Frame and cylinder of a pneumatic sheet gripper. Datum: centre of the arm's face; z toward the jaws, x the opening direction.

- Arm: M4 screws at x ±17, y ±13.5; 3 mm dowels at x ±18, y 6.
- Piston: 30 mm bore, 6 bar. Plug seat 31 mm, up to z 4.1; ring groove 32 x 0.7 at z 0.9.
- Rod 8 mm; bushing 16 mm, z 29.4 to 33.4; seal 14 mm, up to z 37.9.
- Jaws: stack 19.2 mm wide on an 8 x 32 dowel at z 90, loaded by about 2,900 N from each jaw, in opposite directions.
- Cam pin, 34.8 mm long between the side plates, travels z 56.5 to 76.5; its driver reaches 14.5 mm below it. Sliders 10 x 12 mm guide it.
- Plates: M5 at x ±11.25, z 65 and 80.5, both faces.
- Two G1/8 ports on the back; two sensor M4s, 35 mm apart, in front.
- Oily pressroom; 1,000 a year.

One block holds cylinder and fork, so bore, guides and pivot keep their alignment without a joint. I take 7075-T6 for strength at low mass; it is turned for the bore, milled for the fork and hard anodised against the sliders.

The block is 35 mm thick, which gives the cam pin 0.2 mm between the plates. The fork is 19.4 mm wide, 0.2 mm more than the jaws. Its floor is at z 40.5: the driver comes down to 56.5 − 14.5 = 42, so 1.5 mm is free, and still 0.6 mm when the rubber stop is fully pressed in.

The ports sit at z 35, above the bore's end, because the wall beside the bore is too thin for a G1/8 thread. Two short drillings feed the rod side. For the other side, a drilling crosses the block, runs down the front wall and meets a cross hole at z 5, just above the plug. All are straight, and two pressed balls shut the open ends.

At the arm, 1.5 mm is left between the ring groove and each dowel hole, and only 0.8 mm between the groove and the seat of one ball. The thinnest walls, 0.6 mm, are at the inner ends of the port threads, toward the bore and toward the fork.

The model, in CadQuery:

```python
"""Body."""

import math
import cadquery as cq

BODY_W, BODY_T, BODY_H = 42, 35, 97
CORNER_D = 54  # the turned blank breaks the four long edges
NECK_D, NECK_Z0, NECK_Z1, NECK_FILLET = 41, 10, 25, 1
SHOULDER_D, SHOULDER_DROP = 48, 2  # outside this circle both shoulders fall away as cones
FORK_W, FORK_Z, FORK_LEAD = 19.4, 40.5, 0.6
CHEEK_W, CHEEK_TOP_W, CHEEK_STEP_Z, CHEEK_WAIST_Z, CHEEK_SLOPE_Z = 36, 24, 62.5, 66.5, 87
PLATE_SCREW_X, PLATE_SCREW_Z = 11.25, (65, 80.5)
SENSOR_X, SENSOR_Z, SENSOR_THREAD = 17.5, 34.5, 7  # two M4 holes for an optional sensor
MOUNT_D, MOUNT_X, MOUNT_Y, MOUNT_THREAD = 4, 17, 13.5, 6.5  # four M4 holes for the tooling arm
DOWEL_D, DOWEL_X, DOWEL_Y, DOWEL_DEPTH = 3, 18, 6, 5  # two H7 holes for its ISO 8734 dowels, off centre so that it goes on one way only
LEAD = 0.3  # lead-in at small bores and shaft ends
BORE_D, BORE_LEAD = 30, 0.6
SEAT_D = 31  # of the plug
RELIEF_D, RELIEF_Z = 30.6, 6.1  # the piston's O-ring passes the feed hole here, unsqueezed; the plug stops on the step to it
RING_Z = 0.9
RING_SLOT = 0.7
RING_GROOVE_D = 32
RING_T = 0.6
BUSH_D = 16
BUSH_L = 4
BUSH_PROUD = 0.2
SEAL_D = 14
SEAL_GROOVE = 4.5
ROD_HOLE = 8.2
PISTON_T = 4.5
PLUG_T = 2.5
SHOCK_GIVE = 0.9  # the rubber stop stands so far above the plug, and gives 0.6 at full speed
PORT_X = 13
PORT_Z = 35
PORT_D = 9.73
PORT_DRILL, PORT_MOUTH, PORT_THREAD, PORT_DEPTH = 8.8, 10, 8.8, 10.2
DUCT_D, DUCT_X, DUCT_Y, DUCT_Z = 2.8, 12, 13.8, 32.4  # drillings from the ports to the bore
FEED_D, FEED_Z, FEED_L = 2, 5, 13  # the cross hole above the plug
DUCTS = [(-DUCT_X, -DUCT_Y), (DUCT_X, 0)]  # where each turns down: in the front wall, and over the rod side
DUCT_BALL, FEED_BALL, BALL_PRESS = 3, 2.5, 0.03  # steel balls, pressed into reamed seats, shut the drillings
DUCT_SEAT, FEED_SEAT = 4.5, 2.5  # depths of those seats
PIVOT_Z = 90
PIVOT_D = 8
PIVOT_PRESS = 0.02
PIN_SHUT, STROKE = 13.5, 20
GUIDE_W, GUIDE_R, GUIDE_OVERRUN = 10, 2.2, (0.6, SHOCK_GIVE + 0.6)  # the sliders' slots, and how far they run on past each stop
SLIDER_L = 12
PLUG_Z = RING_Z + RING_T
SEAT_Z = RING_Z + RING_SLOT + PLUG_T
PLUG_LEAD = (SEAT_D - RELIEF_D) / 2
BUSH_Z = PLUG_Z + PLUG_T + SHOCK_GIVE + STROKE + PISTON_T
BORE_Z = BUSH_Z + BUSH_PROUD
SEAL_Z = BUSH_Z + BUSH_L + SEAL_GROOVE
GUIDE_L = STROKE + SLIDER_L + sum(GUIDE_OVERRUN)
GUIDE_Z = PIVOT_Z - PIN_SHUT + SLIDER_L / 2 + GUIDE_OVERRUN[0] - GUIDE_L / 2
TAP_DRILL, TAP_ROOM = {4: 3.3, 5: 4.2, 6: 5}, 1.3  # a blind hole runs on so far under its thread


def from_front(x, z):
    """A hole's mouth in the front face, with its z into the body."""
    return cq.Location((x, -BODY_T / 2, z), (1, 0, 0), -90)


def from_back(x, z):
    """A hole's mouth in the back face, with its z into the body."""
    return cq.Location((x, BODY_T / 2, z), (1, 0, 0), 90)


def from_below(x, y):
    """A hole's mouth in the bottom face, with its z into the body."""
    return cq.Location((x, y, 0))


FEED_MOUTH = from_front(-DUCT_X, FEED_Z)


def rounded(corners):
    """A face through corners (x, y, radius)."""
    points = [c[:2] for c in corners]
    face = cq.Sketch().polygon(points + points[:1])
    for x, y, radius in corners:
        if radius:
            face = face.vertices(cq.selectors.NearestToPointSelector((x, y, 0))).fillet(radius).reset()
    return face


def mirrored(half):
    return half + [(-x, y, r) for x, y, r in reversed(half)]


def turned(points):
    """A half section (radius, z), revolved about Z."""
    section = rounded([(*p, 0)[:3] for p in points])
    return cq.Workplane("XZ").placeSketch(section).revolve(360, (0, 0, 0), (0, 1, 0))


def cheek_outline():
    """The body as seen from the front."""
    return rounded(mirrored([(BODY_W / 2, 0, 0), (BODY_W / 2, CHEEK_STEP_Z, 0), (CHEEK_W / 2, CHEEK_WAIST_Z, 8), (CHEEK_W / 2, CHEEK_SLOPE_Z, 8), (CHEEK_TOP_W / 2, BODY_H, 4)]))


def fork_outline():
    """The gap between the cheeks as seen from the side, flared at its mouth."""
    return rounded(mirrored([(FORK_W / 2, FORK_Z, 0), (FORK_W / 2, BODY_H - FORK_LEAD, 0), (FORK_W / 2 + 2 * FORK_LEAD, BODY_H + FORK_LEAD, 0)]))


def drilled(mouth, d, depth):
    """A drilled hole along the mouth's z, with its 118 degree point."""
    return turned([(0, -1), (d / 2, -1), (d / 2, depth), (0, depth + 0.3 * d)]).val().moved(mouth)


def bored(mouth, d, depth):
    """A flat-bottomed hole along the mouth's z."""
    return cq.Solid.makeCylinder(d / 2, depth).moved(mouth)


PLATE_SCREWS = [(x, z) for x in (-PLATE_SCREW_X, PLATE_SCREW_X) for z in PLATE_SCREW_Z]
MOUNT_HOLES = [(x, y) for x in (-MOUNT_X, MOUNT_X) for y in (-MOUNT_Y, MOUNT_Y)]
DOWEL_HOLES = [(x, DOWEL_Y) for x in (-DOWEL_X, DOWEL_X)]

# The turned blank: flange, neck and block, with the bore, the ring's groove and the seats of bushing and seal
r, bore, seat = CORNER_D / 2, BORE_D / 2, SEAT_D / 2
body = turned([
    (seat + LEAD, 0), (r, 0), (r, NECK_Z0 - SHOULDER_DROP), (SHOULDER_D / 2, NECK_Z0), (NECK_D / 2, NECK_Z0, NECK_FILLET),
    (NECK_D / 2, NECK_Z1, NECK_FILLET), (SHOULDER_D / 2, NECK_Z1), (r, NECK_Z1 + SHOULDER_DROP), (r, BODY_H), (0, BODY_H),
    (0, FORK_Z + 2), (ROD_HOLE / 2, FORK_Z + 2), (ROD_HOLE / 2, SEAL_Z), (SEAL_D / 2, SEAL_Z), (SEAL_D / 2, BUSH_Z + BUSH_L + LEAD),
    (SEAL_D / 2 + LEAD, BUSH_Z + BUSH_L), (BUSH_D / 2, BUSH_Z + BUSH_L), (BUSH_D / 2, BORE_Z + LEAD), (BUSH_D / 2 + LEAD, BORE_Z), (bore, BORE_Z),
    (bore, RELIEF_Z + BORE_LEAD), (RELIEF_D / 2, RELIEF_Z), (RELIEF_D / 2, SEAT_Z), (seat, SEAT_Z - PLUG_LEAD),
    (seat, RING_Z + RING_SLOT + LEAD), (seat + LEAD, RING_Z + RING_SLOT), (RING_GROOVE_D / 2, RING_Z + RING_SLOT), (RING_GROOVE_D / 2, RING_Z), (seat, RING_Z), (seat, LEAD)])
body = body.intersect(cq.Workplane("XZ").placeSketch(cheek_outline()).extrude(BODY_T / 2, both=True))
body = body.cut(cq.Workplane("YZ").placeSketch(fork_outline()).extrude(BODY_W, both=True))

# Guide slots for the sliders, pivot bore and plate screws, through both cheeks
guide = cq.Workplane("XY").box(GUIDE_W, 2 * BODY_T, GUIDE_L).edges("|Y").fillet(GUIDE_R).translate((0, 0, GUIDE_Z))
holes = (
    cq.Workplane("XZ")
    .pushPoints([(0, PIVOT_Z)]).circle((PIVOT_D - PIVOT_PRESS) / 2)
    .pushPoints(PLATE_SCREWS).circle(5 / 2)
    .extrude(BODY_T, both=True)
)
body = body.cut(guide).cut(holes)
body = (
    body.faces("<Y or >Y")
    .edges(cq.selectors.BoxSelector((-GUIDE_W / 2 - LEAD, -BODY_T, FORK_Z), (GUIDE_W / 2 + LEAD, BODY_T, BODY_H - LEAD)))
    .chamfer(LEAD)
)

# Sensor holes and mounting holes
for mouth, d, depth in [(from_front(x, SENSOR_Z), 4, SENSOR_THREAD) for x in (-SENSOR_X, SENSOR_X)] + [(from_below(x, y), MOUNT_D, MOUNT_THREAD) for x, y in MOUNT_HOLES]:
    body = body.cut(bored(mouth, d, depth)).cut(drilled(mouth, TAP_DRILL[d], depth + TAP_ROOM))

# Dowel holes
for x, y in DOWEL_HOLES:
    mouth = from_below(x, y)
    body = body.cut(drilled(mouth, DOWEL_D, DOWEL_DEPTH))
    body = body.cut(cq.Solid.makeCone(DOWEL_D / 2 + LEAD, DOWEL_D / 2, LEAD).moved(mouth))

# G1/8 ports and their drillings
for x, end in DUCTS:
    port = from_back(math.copysign(PORT_X, x), PORT_Z)
    body = body.cut(bored(port, PORT_D, PORT_THREAD)).cut(bored(port, PORT_DRILL, PORT_DEPTH))
    body = body.cut(cq.Solid.makeCone(PORT_MOUTH / 2, PORT_DRILL / 2, (PORT_MOUTH - PORT_DRILL) / 2).moved(port))
    body = body.cut(drilled(from_back(x, DUCT_Z), DUCT_D, BODY_T / 2 - end))
    body = body.cut(drilled(from_below(x, end), DUCT_D, DUCT_Z))
body = body.cut(drilled(FEED_MOUTH, FEED_D, FEED_L))

# Reamed seats of the two sealing balls
for mouth, d, depth in ((from_below(-DUCT_X, -DUCT_Y), DUCT_BALL, DUCT_SEAT), (FEED_MOUTH, FEED_BALL, FEED_SEAT)):
    body = body.cut(bored(mouth, d - BALL_PRESS, depth))

result = body
```
